The tug's top plate carries 100 kg of goods and comes off by hand for service. We build 200 a year.

From the tow pin's axis, x rearward: the body below is 620 long and 500 wide, and the plate should cover it. A sheet-steel nose is screwed to each end of the body and reaches up to the plate's top, so the plate drops in between two faces 620 apart. It rests on a steel frame, whose largest opening is 251 × 430, with M6 threads at x −85, y 0 and ±197; x −50, y ±233; x 210, y ±209. A pillar props it at x −50, y 0, and has one more.

A 30 mm pin rises through the middle. A felt ring round it, 46 outside, is held down by the plate. A sensor with a 22 mm barrel sits at x 98, y 0; its head is 28 mm wide and 1.5 mm high. Eight guide rollers stand at x ±190 and ±295, y ±236, on posts with a 10 mm spigot that enters 4 mm, each with an M6 screw and a flange nut below, 14.2 mm across, in a notch of the frame. They take 200 N sideways, about 12 mm above the plate.

Goods slide across the top. Aim for under 6 kg.

A 618 × 500 mm plate of 5 mm steel would weigh 12.1 kg, so the deck is 6061 aluminium, 4.1 kg, laser-cut and powder-coated. If the whole 1,000 N lies evenly over the frame's largest opening, the stress is about 0.55 × 0.0093 × 251² / 5² = 13 MPa, and the plate sags about 0.4 mm.

Five millimetres also hold a full countersink for M6, 3.4 mm deep, so all eight screw heads lie flush and goods slide over them. The 4 mm spigots of the roller posts end inside the plate, in 10.5 mm holes, so the nuts below bear on the deck itself. The rollers therefore lift off with it.

The pin's hole is 33 mm: 1.5 mm free all round, yet small enough to keep the 46 mm felt ring down. The sensor has a 22.3 mm hole. Corners are rounded by 2 mm.

On a plain hole the sensor's head would stand 1.5 mm proud, and sliding goods would catch on it. So it sits in a recess milled into the top, 29 mm wide and 1.6 mm deep, and lies 0.1 mm below the surface. That leaves 3.4 mm of plate, where the 13 MPa become 13 × (5 / 3.4)² = 28 MPa, about doubled at the hole's edge; 6061-T6 yields at about 240 MPa.

The plate is 618 mm long. At 620 mm, about 0.1 mm of powder coat on each end would make it 620.2 mm, too long for the 620 mm between the noses. At 618 mm it measures 618.2 mm with its coat, which leaves a gap of 0.9 mm at each end, over the steel of the frame.

The part in build123d (millimetres):

```python
"""Deck."""

from build123d import *

HIGH = (Align.CENTER, Align.CENTER, Align.MAX)
SIDES = (-1, 1)  # left, right; front, back
CLEAR = {3: 3.4, 4: 4.5, 5: 5.5, 6: 6.6, 8: 9}  # clearance holes, ISO 273 medium
SINK = 2.24  # head of an ISO 10642 screw over its thread


def mirrored(*points):
    """The points and their images across y = 0."""
    return [(x, s * y) for x, y in points for s in (SIDES if y else (1,))]


PIN_BUSH_BORE = 30  # shaft diameter, f7
HALF_L = 310
END_GAP = 1  # between the deck and each nose, less the powder coat
HALF_W = 250
DECK_T = 5
DECK_SCREWS = mirrored((-85, 0), (-85, 197), (-50, 233), (210, 209))
PILLAR_AT, CART_SENSOR_AT = (-50, 0), (98, 0)
PANEL_HOLE = 22.3
SENSOR_SEAT = (29, 1.6)  # recess for the cart sensor's head: across, deep
ROLLER_AT = mirrored((-295, 236), (-190, 236), (190, 236), (295, 236))
ROLLER_BEARING = (10, 30, 9)
PIN_D = PIN_BUSH_BORE


def holes(points, d):
    """Round holes in the sketch at hand."""
    with Locations(*points):
        Circle(d / 2, mode=Mode.SUBTRACT)


def sinks(places, d, mouth):
    """90 degree countersinks in the part at hand."""
    with Locations(*places):
        Cone(d / 2, mouth / 2, (mouth - d) / 2, align=HIGH, mode=Mode.SUBTRACT)


with BuildPart() as deck:
    with BuildSketch():
        RectangleRounded(2 * (HALF_L - END_GAP), 2 * HALF_W, 2)
        holes([(0, 0)], PIN_D + 3)
        holes([CART_SENSOR_AT], PANEL_HOLE)
        holes(ROLLER_AT, ROLLER_BEARING[0] + 0.5)
        holes([*DECK_SCREWS, PILLAR_AT], CLEAR[6])
    extrude(amount=DECK_T)
    with Locations((*CART_SENSOR_AT, DECK_T)):
        Cylinder(SENSOR_SEAT[0] / 2, SENSOR_SEAT[1], align=HIGH, mode=Mode.SUBTRACT)  # goods slide over the sensor
    sinks([(x, y, DECK_T) for x, y in (*DECK_SCREWS, PILLAR_AT)], CLEAR[6], 6 * SINK)

result = deck.part
```
